- Closes a wiring port in the side of a robot's forearm. It is opened only when a tool is wired up.
- Datum: the port's centre on a milled flat, x along the arm.
- Port: a Ø14 hole in a recess Ø18 and 1.2 deep, which holds an O-ring of 15 bore and 1.5 cord.
- M3 threads through the arm's 3 mm wall, at x = -12 and x = 12.
- The flat is 37 long between two shoulders, the lower one 2.6 high. It narrows from 28 to 25 wide toward that one, and its sides are open.
- Coffee splashes and steam, wiped daily; nothing may catch the cloth.
- 300 a year.

A flat plate is enough, because the groove and O-ring are in the arm. The plate only has to press the 1.5 cord down to 1.2, a fifth of its thickness, and stay flat between two screws 24 apart.

I laser cut it from 1.9 sheet in 5052, which resists wet wiping, and paint it black. It lies below the lower shoulder's 2.6, so a cloth slides over its ends. It is 36 long, which leaves 0.5 at each shoulder, and 24 wide, 3 more than the recess on each side. Corners are rounded to 2. On a plate 28 wide they would overhang the flat's narrow end by about 1.3 and could catch a cloth. At 24 the plate lies wholly on the flat, which is 25 wide there, so a cloth can't get under it. A button head would stand 1 above the lower shoulder and could catch the cloth too. So the holes are countersunk to Ø6.7 for M3 x 6 countersunk screws, whose 1.86 heads sink into the 1.9 sheet.

The screws pass through two Ø3.4 holes and go 4.1 deep below the plate, so they reach through the arm's 3 mm wall. On the plate's underside the holes' edges stay 1.3 outside the recess, so the screws lie outside the seal. Their threads open into the arm, where the O-ring doesn't guard them, so the screws must have a sealing patch on the thread. The holes are countersunk after laser cutting, and tumbling takes off the burrs before painting.

The part in OpenSCAD (millimetres):

```openscad
// Port cover.

$fn = 96;

CLEAR = 3.4;  // M3
COUNTERSINK = 2.24;  // ISO 10642 head, in diameters
PORT_COVER = [24, 36, 1.9];
PORT_SCREWS = 24;

eps = 0.01;

module circle_of(count, diameter, start = 0) {
    for (k = [0 : count - 1])
        rotate([0, 0, start + k * 360 / count])
            translate([diameter / 2, 0, 0])
                children();
}

module rounded_rectangle(width, height, radius) {
    offset(r = radius)
        square([width - 2 * radius, height - 2 * radius], center = true);
}

// 90 degree countersink, with its rim at z = depth
module countersunk_hole(d, head_d, depth) {
    sink = (head_d - d) / 2;
    translate([0, 0, -eps])
        cylinder(h = depth + 2 * eps, d = d);
    translate([0, 0, depth - sink])
        cylinder(h = sink + eps, r1 = d / 2, r2 = head_d / 2 + eps);
}

difference() {
    linear_extrude(PORT_COVER[2])
        rounded_rectangle(PORT_COVER[1], PORT_COVER[0], 2);
    circle_of(2, PORT_SCREWS)
        countersunk_hole(CLEAR, COUNTERSINK * 3, PORT_COVER[2]);
}
```
